- Sides and rear of the housing for the electrics and valves on top of a laboratory oven; 2,000 a year.
- Datum: x from the middle, y rearward from the cabinet's front, z from the lower edge.
- Cabinet below: 480 wide, 395 deep, flush outside; M4 nuts at x ±226, y 68 and 365. A deck at the same level ends at x ±220, y 375.
- Instrument box in front of y 0: M4 nuts at x ±229, z 19.5 and 115.5.
- Lid: 419 wide, rear edge at y 374.5, flush at z 135. Its support lies on the rear wall, x ±140, z 110 to 132.
- Left side: valve pocket, 305 x 75 inside, centred at y 197.5, z 67.5. Slots in its floor and ends let cool air into the housing.
- Rear: mains inlet, 27.5 x 47.5 upright, at x 165, z 67.5, with M3 screws 20 to each side; 8 mm reset button at x 60, z 47, with M4 screws 14 above and below; M4 earth stud at x 200, z 34.
- The relay inside switches 800 / 220 = 3.6 A and needs a draught.

Three walls with many openings, at 2,000 a year, suit laser and brake better than a press tool. I bend both sides and the rear from one 1 mm sheet of DC01 and powder coat it, so the rear corners are folds and need no seam.

Flanges 19 mm wide turn in at the bottom and at the front of each side. The lower ones take the cabinet's screws and stop 1 mm short of the deck; the front ones take the instrument box.

The top rim is 30 mm wide at the sides and 20 at the rear. It leaves an opening 420 mm wide, in which the lid lies flush with a 0.5 mm gap.

Warm air leaves through eleven upright slots of 23 x 4 mm in the rear wall. They end at z 101.5, below the lid's support at 110, which would otherwise cover them. The inlet, the reset button and the earth stud have their openings in the same wall, and the valve pocket has its window on the left.

CAD program (CadQuery, mm):

```python
"""Head. Both sides and the rear in one wrap. Origin: middle of the open front, at the lower edge."""

import cadquery as cq

WIDTH = 480
DEPTH = 395
SIDE, MID_Y = WIDTH / 2, DEPTH / 2
FOOT_H = 25
BASE_H, SHELL_H, HEAD_H = 30, 416, 135
SHELL_Z = FOOT_H + BASE_H
HEAD_Z = SHELL_Z + SHELL_H
PANEL_Z = HEAD_Z + HEAD_H / 2  # middle of the instrument box and the valve pocket, from the bench
SHEET = 1
FOLD = 2 * SHEET  # outside radius of a casing bend
CORNER_GAP = 0.15
M3_CLEAR = 3.4
M4_CLEAR = 4.5
HEAD_LIP = 19
POST_W = 56
RIM = 30
RIM_REAR = 20
LID_REAR = DEPTH - RIM_REAR
RECESS_L = 303
RECESS_H = 73
RECESS_R = 4
SLOT_L = 23
SLOT_W = 4
FLOOR_SLOT_PITCH = 22
HEAD_SCREWS = [(s * (SIDE - 14), y) for s in (-1, 1) for y in (POST_W + 12, DEPTH - 30)]  # x, y
FASCIA_SCREWS = [(s * (SIDE - 11), PANEL_Z + k * 48) for s in (-1, 1) for k in (-1, 1)]  # x, z
INLET_X, INLET_CUT, INLET_SCREWS = 165, (27.5, 47.5), 40  # IEC 60320 C14
CUTOUT_X = 60
CUTOUT_Z = 518
CUTOUT_PITCH = 28
CUTOUT_HOLE = 10
HEAD_EARTH = (200, 505)


def level(z):
    """Sketch in x, y; extrudes upward."""
    return cq.Workplane("XY", origin=(0, 0, z))


def front(y):
    """Sketch in x, z; extrudes toward the viewer."""
    return cq.Workplane("XZ", origin=(0, y, 0))


def side(x):
    """Sketch in y, z; extrudes to the right."""
    return cq.Workplane("YZ", origin=(x, 0, 0))


def bent(plane, low, wall, top, height):
    """Section of a folded strip: a wall with its outside at u = wall, and flanges that start at u = low on v = 0 and at u = top on v = height."""
    bend = wall - FOLD
    inside = wall - SHEET
    return (
        plane.moveTo(low, 0)
        .lineTo(bend, 0)
        .tangentArcPoint((wall, FOLD), relative=False)
        .lineTo(wall, height - FOLD)
        .tangentArcPoint((bend, height), relative=False)
        .lineTo(top, height)
        .lineTo(top, height - SHEET)
        .lineTo(bend, height - SHEET)
        .tangentArcPoint((inside, height - FOLD), relative=False)
        .lineTo(inside, FOLD)
        .tangentArcPoint((bend, SHEET), relative=False)
        .lineTo(low, SHEET)
        .close()
    )


def drilled(plane, places, d, depth):
    """Round holes at places on a sketch plane, reaching depth to both sides of it."""
    return plane.pushPoints(places).circle(d / 2).extrude(depth, both=True)


# right half: wrap, side flanges and rim
wrap = bent(level(FOLD), SIDE - HEAD_LIP, SIDE, 0, DEPTH).extrude(HEAD_H - 2 * FOLD)
flanges = bent(front(DEPTH - FOLD), SIDE - HEAD_LIP, SIDE, SIDE - RIM, HEAD_H).extrude(DEPTH - 2 * FOLD)
rim = (  # the rim runs on over both corners
    level(HEAD_H - SHEET)
    .center(SIDE - (RIM + FOLD) / 2, MID_Y)
    .rect(RIM - FOLD, DEPTH)
    .extrude(SHEET)
)
half = wrap.union(flanges).union(rim)

rear = bent(side(0), DEPTH - HEAD_LIP, DEPTH, LID_REAR, HEAD_H).extrude(SIDE - RIM - 2 * CORNER_GAP, both=True)
head = half.union(half.mirror("YZ")).union(rear)

recess = (
    side(-SIDE)
    .center(MID_Y, HEAD_H / 2)
    .rect(RECESS_L, RECESS_H)
    .extrude(SHEET)
    .edges("|X")
    .fillet(RECESS_R)
)
head = head.cut(recess)

# mains inlet, reset button, earth stud and vents
inlet = (
    front(DEPTH)
    .center(INLET_X, HEAD_H / 2)
    .rect(*INLET_CUT)
    .extrude(SHEET)
    .edges("|Y")
    .fillet(2)
)
inlet_screws = [(INLET_X + s * INLET_SCREWS / 2, HEAD_H / 2) for s in (-1, 1)]
cutout = (CUTOUT_X, CUTOUT_Z - HEAD_Z)
cutout_screws = [(CUTOUT_X, CUTOUT_Z - HEAD_Z + s * CUTOUT_PITCH / 2) for s in (-1, 1)]
earth = (HEAD_EARTH[0], HEAD_EARTH[1] - HEAD_Z)
vents = (
    front(DEPTH)
    .center(0, HEAD_H - 45)
    .rarray(FLOOR_SLOT_PITCH, 1, 11, 1)
    .slot2D(SLOT_L, SLOT_W, 90)
    .extrude(SHEET)
)
head = (
    head.cut(inlet)
    .cut(drilled(front(DEPTH), inlet_screws, M3_CLEAR, SHEET))
    .cut(drilled(front(DEPTH), [cutout], CUTOUT_HOLE, SHEET))
    .cut(drilled(front(DEPTH), cutout_screws, M4_CLEAR, SHEET))
    .cut(drilled(front(DEPTH), [earth], 4, SHEET))
    .cut(vents)
)

head = head.cut(drilled(level(0), HEAD_SCREWS, M4_CLEAR, SHEET))
head = head.cut(drilled(front(0), [(x, z - HEAD_Z) for x, z in FASCIA_SCREWS], M4_CLEAR, SHEET))

result = head
```
